A robot's bumper rides on two steel rods, 100 mm apart, one to each side of the middle. Each rod slides in one of these parts. A push at the far end of the bumper must work a switch too, and not wedge the rods.

- Rod: 7.9 mm diameter, sliding 8 mm, entering from the front at assembly.
- Mounting plate: 4 mm steel, upright, with an 8.7 mm hole for the rod and an M3 thread 12 mm above and below it. The part sits on its rear face.
- Rest position: a 12 mm clip on the rod, 24 mm behind that face, must come to rest against the part.
- Up and down the rod may have 0.3 mm of play at most, so that the bumper doesn't sag. Sideways the bumper must be able to swing by 1.3 degrees.
- Dust and mop water, no grease.
- Needed: 2,000 a year.

Acetal slides on steel without grease and doesn't mind water.

The two kinds of play ask for a bore that isn't round. It is 8.1 mm high and 8.6 mm wide: 0.2 mm of play up and down, 0.7 mm sideways. Over 24 mm of length, 0.7 mm allows 1.7 degrees of swing. A round 8.1 mm bore would allow 0.5 degrees and then jam. The plate's 8.7 mm hole guides the rod too, over 28 mm in all, and cuts the 1.7 degrees to 1.5. That is enough only with the bore centred on the hole: the 3.4 mm screw holes let the part sit 0.2 mm to one side, which would leave 1.1 degrees. So a stepped plug that fits both the hole and the bore closely must centre the part while its screws are tightened.

The length is 24 mm because the clip stops against the rear end. The body is 15 mm thick, which leaves 1.6 mm of wall at the bore's corners. A flange 32 mm across and 5 mm thick takes the two M3 screws clear of the body. The bore's front edge is coned to lead the rod in.

The outside is turned from bar, the bore drilled and then broached to its rectangle, and the screw holes drilled in a jig.

CAD program (CadQuery, mm):

```python
"""Guide bush. A plain bearing of acetal. Its bore is wide sideways, so that a hit near an end swings the bumper and doesn't jam it.

It is modelled standing on its flange: z = 0 is the plate's rear face, z points to the robot's rear, x sideways and y up.
"""

import cadquery as cq

CLEAR = {3: 3.4, 4: 4.5, 5: 5.5, 6: 6.6, 8: 9}
CHAMFER = 0.5
GUIDE_HOLES = 24
GUIDE_L = 24
GUIDE_D = 15
GUIDE_FLANGE = (32, 5)
GUIDE_BORE = (8.6, 8.1)
ROD_D = 8
SIDES = (-1, 1)

GUIDE_BUSH_HOLES = [(0, s * GUIDE_HOLES / 2) for s in SIDES]

flange = (
    cq.Workplane("XY")
    .circle(GUIDE_FLANGE[0] / 2)
    .pushPoints(GUIDE_BUSH_HOLES)
    .circle(CLEAR[3] / 2)
    .extrude(GUIDE_FLANGE[1])
)
tube = cq.Workplane("XY").circle(GUIDE_D / 2).extrude(GUIDE_L)
bore = cq.Workplane("XY").rect(*GUIDE_BORE).extrude(GUIDE_L)
lead_in = cq.Solid.makeCone(ROD_D / 2 + CHAMFER, ROD_D / 2 - CHAMFER, 2 * CHAMFER)

bush = flange.union(tube).cut(bore).cut(cq.Workplane(obj=lead_in))

result = bush
```
